- Closes the top of a monochromator box against light and carries the motor that turns its grating. One of the two boxes feeds a photomultiplier and stands in a vented bay that room light can enter.
- Datum: the outer face of the box's slit wall and the box's centreline. The box is 150 x 96 mm outside, with 6 mm aluminium walls.
- Motor: on top, shaft down, 44 mm from the datum face on the centreline. It is 28 mm square and weighs 160 g, with a 22 mm pilot 2 mm high and M2.5 threads on a 23 mm square.
- Two M6 inductive sensors with a range of 2 mm look down. One faces a vane 65 mm from the datum face on the centreline, 4 mm below the box's rim. The other faces a wheel's edge at 9.5 mm, 10 mm off the centreline, 1 mm below the rim.
- Room: 3 mm beyond the box's long sides.
- 1200 a year, two in each instrument.

A flat sheet is stiff enough here: the lid carries little more than a 1.6 N motor over a span of 90 mm. In 2 mm aluminium, less the motor's hole, it sags by 1.6 x 90³ / (48 x 70 000 x 85) = 0.004 mm. It is laser-cut from 5052 and anodised black.

The thickness also equals the height of the motor's pilot, so of the motor only the shaft and four screw heads stand into the box. The pilot's hole is 22.5 mm, and the motor's 28 mm face covers the gap against light.

The two sensors screw into 6 mm threaded holes. Two turns of thread in 2 mm are little, but they only set the height, and a nut on top locks each one. The vane's sensor is set 3 mm below the lid and the wheel's flush with it, so both work at a gap of 1 mm.

Four M3 screws go into the box's long walls, midway through their thickness. The lid is 100 mm wide and overhangs each side by 2 mm, inside the 3 mm allowed.

The lid alone would not keep the photomultiplier's box dark. It lies on a bare rim with its screws up to 110 mm apart, and a bow of only 0.1 mm in the sheet leaves a slit of that height open to the room light in the bay. So on that box the seam is covered all round with black aluminium foil tape 9 mm wide, which is opaque and stays as it is folded. Along the sides it takes 2 mm on top, beside the screw heads, 2 mm over the edge, 2 mm under the overhang and 3 mm on the wall. At the ends it takes 3 mm on top, clear of the wheel sensor's nut, 2 mm over the edge and 4 mm on the wall. The strips lap at the corners.

The tape goes on when the lid is screwed down and before the photomultiplier is fitted. A finger reaches the seam then: the 3 mm of room is at the other box, and this one has at least 16 mm free beside its lid. Whoever opens the box must tape it afresh.

The part in build123d (millimetres):

```python
"""Mono lid."""

from build123d import *

MOTOR_HOLE = 22.5
MONO = (150, 96, 52)
MONO_WALL = 6
LID = 2
SLIT_Y = 28
WHEEL_R = 18
GRATING_X = 44
DOWN = (0, 0, -1)
ON = (Align.CENTER, Align.CENTER, Align.MIN)
CUT = Mode.SUBTRACT


def facing(way, *points):
    """Places whose z points that way."""
    return [Plane(p, x_dir=(0, 1, 0) if way[0] else (1, 0, 0), z_dir=way).location for p in points]


INDEXES = facing(DOWN, (GRATING_X + 21, 0, MONO[2] - 3), (9.5, WHEEL_R - SLIT_Y, MONO[2]))
LID_HOLES = [(x, s * (MONO[1] - MONO_WALL) / 2) for x in (20, MONO[0] - 20) for s in (-1, 1)]


def round_bar(d, z0, z1, places=(Pos(),), mode=Mode.ADD):
    with Locations(*[p * Pos(0, 0, z0) for p in places]):
        Cylinder(d / 2, z1 - z0, align=ON, mode=mode)


def bore(d, z0, z1, places=(Pos(),)):
    round_bar(d, z0, z1, places, CUT)


with BuildPart() as lid:
    with BuildSketch():
        with Locations((MONO[0] / 2, 0)):
            RectangleRounded(MONO[0], MONO[1] + 4, 2)  # on the photomultiplier's box, foil tape covers the seam
        with Locations(*LID_HOLES):
            Circle(1.7, mode=CUT)
        with Locations((GRATING_X, 0)):
            Circle(MOTOR_HOLE / 2, mode=CUT)
            with GridLocations(23, 23, 2, 2):
                Circle(1.45, mode=CUT)
    extrude(amount=LID)
    bore(6, 0, LID, [Pos(p.position.X, p.position.Y) for p in INDEXES])

result = lid.part
```
